Two speeds of a drilling machine's gearbox are chosen by sliding this gear 18 mm along its shaft, with neutral halfway. The shaft is 19.96 mm thick, with a 6 mm key standing 2.5 mm proud. Heights count from the gear's lower end in its lowest position; the key's straight sides reach from 5 to 44. On a parallel shaft 39.375 mm away, two gears of module 1.25 drive it: 33 teeth without shift at 0 to 6, for the fast speed, and 14 teeth shifted by +0.3 at 41 to 49, for the slow one. A brass fork 15.6 mm thick moves it; its jaw has a radius of 16.5 mm and starts at 7.2 in the lowest position. The slow speed brings 31 Nm. The operator shifts at standstill, when teeth may meet end on. It runs in grease. Make 150 a year.

The shaft distance fixes 30 teeth for the fast wheel and 49 for the slow one. They sit at the two ends of one piece 31 mm long, 7 and 8 mm wide.

Between them is a groove 16 mm wide on a 32 mm neck. It guides the fork, and it is also where the gear cutter runs out, since the neck lies below both tooth roots.

The ends that enter mesh, the top of the slow wheel and the bottom of the fast one, have their teeth pointed by 90-degree grooves, 1.7 mm deep at the middle of each gap. At the pitch circle these bevel the teeth 0.5 mm deep on the slow wheel and 0.7 mm on the fast one, and leave a flat 0.55 mm wide. This helps teeth that meet end on to slide past each other, though the blunt driving teeth can still block a shift.

The gear is 16MnCr5, turned, cut, case-hardened and ground. At 31 Nm the key pushes with 31 / 0.010 = 3.1 kN. In the slow speed the gear covers 26 mm of the key's straight sides, and over 26 by 2.5 mm that is 48 MPa. The keyway leaves 3.2 mm of neck above it.

The part in CadQuery (millimetres):

```python
"""Second double gear."""

import cadquery as cq
from math import acos, atan2, cos, degrees, dist, pi, radians, sin, tan

SPINDLE = (-36, 0)
FIRST, FIRST_HELIX = (1, 11, 56, 0.3), 15
SECOND_SLOW, SECOND_FAST = (1.25, 14, 49, 0.3), (1.25, 33, 30, 0)
THIRD_SLOW = (2, 12, 36, 0.4)
FINAL = (2, 13, 35, 0.3)
BACKLASH, GROOVE, GROOVE_D, POINTING = 0.1, 16, {1: 32, -1: 34}, 1.35  # a shaper's cutter or a 32 mm hob runs out in the groove; depth of the grooves that point the teeth, in modules
SECOND_FACES = (7, 8)
SECOND_D = 20
SECOND_KEY = (6, 3.5, 45)


def polar(r, angle, about=(0, 0)):
    return about[0] + r * cos(radians(angle)), about[1] + r * sin(radians(angle))


def heading(a, b):
    return degrees(atan2(b[1] - a[1], b[0] - a[0]))


def pitch_r(module, count, helix=0):
    return module * count / 2 / cos(radians(helix))


def centres(pair, helix=0):
    return pitch_r(pair[0], pair[1] + pair[2], helix)


SHAFT_1 = polar(centres(FIRST, FIRST_HELIX), 67)
SHAFT_3 = polar(centres(FINAL), -35, SPINDLE)
SPAN = dist(SHAFT_1, SHAFT_3)
SPREAD = degrees(acos((centres(SECOND_SLOW) ** 2 + SPAN**2 - centres(THIRD_SLOW) ** 2) / (2 * centres(SECOND_SLOW) * SPAN)))
SHAFT_2 = polar(centres(SECOND_SLOW), heading(SHAFT_1, SHAFT_3) + SPREAD, SHAFT_1)


def gear(module, count, shift, toward=0, z=0):
    """Involute teeth of 20 degrees, one of them pointing toward that angle."""
    r, angle = pitch_r(module, count), radians(20)
    base, tip, root = r * cos(angle), r + module * (1 + shift), r - module * (1.25 - shift)
    involute = lambda a: tan(a) - a
    half = lambda q: degrees((pi * r / count + 2 * module * shift * tan(angle) - BACKLASH) / (2 * r) + involute(angle) - involute(acos(min(base / q, 1))))
    middle, step = 0.6 * base + 0.4 * tip, 360 / count
    outline = cq.Workplane(origin=(0, 0, z)).moveTo(*polar(root, toward - half(root)))
    for a in (toward + k * step for k in range(count)):
        outline = (
            outline.lineTo(*polar(base, a - half(base)))
            .threePointArc(polar(middle, a - half(middle)), polar(tip, a - half(tip)))
            .threePointArc(polar(tip, a), polar(tip, a + half(tip)))
            .threePointArc(polar(middle, a + half(middle)), polar(base, a + half(base)))
            .lineTo(*polar(root, a + half(root)))
            .threePointArc(polar(root, a + step / 2), polar(root, a + step - half(root)))
        )
    return outline.close()


def driven(pair, at, mate, z=0):
    return gear(pair[0], pair[2], -pair[3], heading(at, mate) + 180 / pair[2], z)


def vees(plane, module, count, angle):
    """Radial grooves of 90 degrees in a plane, along a sliding gear's gaps, that point its teeth."""
    depth = POINTING * module
    end = (
        cq.Workplane("YZ")
        .polyline([(0, -depth), (depth, 0), (0, 0)])
        .close()
        .revolve(180, (0, 0, 0), (0, 1, 0))
    )
    groove = (
        cq.Workplane("YZ")
        .polyline([(0, -depth), (depth, 0), (-depth, 0)])
        .close()
        .extrude(3 * module)
        .union(end)
        .val()
    )
    return (
        cq.Workplane(plane)
        .polarArray(pitch_r(module, count) - module, angle, 360, count)
        .eachpoint(lambda place: groove.moved(place), True)
    )


def above(z):
    return cq.Plane((0, 0, z), (1, 0, 0), (0, 0, 1))


def below(z):
    return cq.Plane((0, 0, z), (1, 0, 0), (0, 0, -1))


fast = SECOND_FAST
slow = SECOND_SLOW
faces = SECOND_FACES
at = SHAFT_2
mate = SHAFT_1
hub = GROOVE_D[1]
bore = SECOND_D
key = SECOND_KEY

neck, length = faces[0] + GROOVE, sum(faces) + GROOVE
keyway = cq.Workplane().box(
    bore / 2 + key[0] - key[1] + 0.3, key[0] + 0.04, length, centered=(False, True, False)
)

cluster = (
    driven(fast, at, mate)
    .extrude(faces[0])
    .union(cq.Workplane(origin=(0, 0, faces[0])).circle(hub / 2).extrude(GROOVE))
    .union(driven(slow, at, mate, neck).extrude(faces[1]))
    .cut(cq.Workplane().circle(bore / 2).extrude(length))
    .cut(keyway)
    .cut(vees(above(length), slow[0], slow[2], heading(at, mate)))
    .cut(vees(below(0), fast[0], fast[2], -heading(at, mate)))
)

result = cluster
```
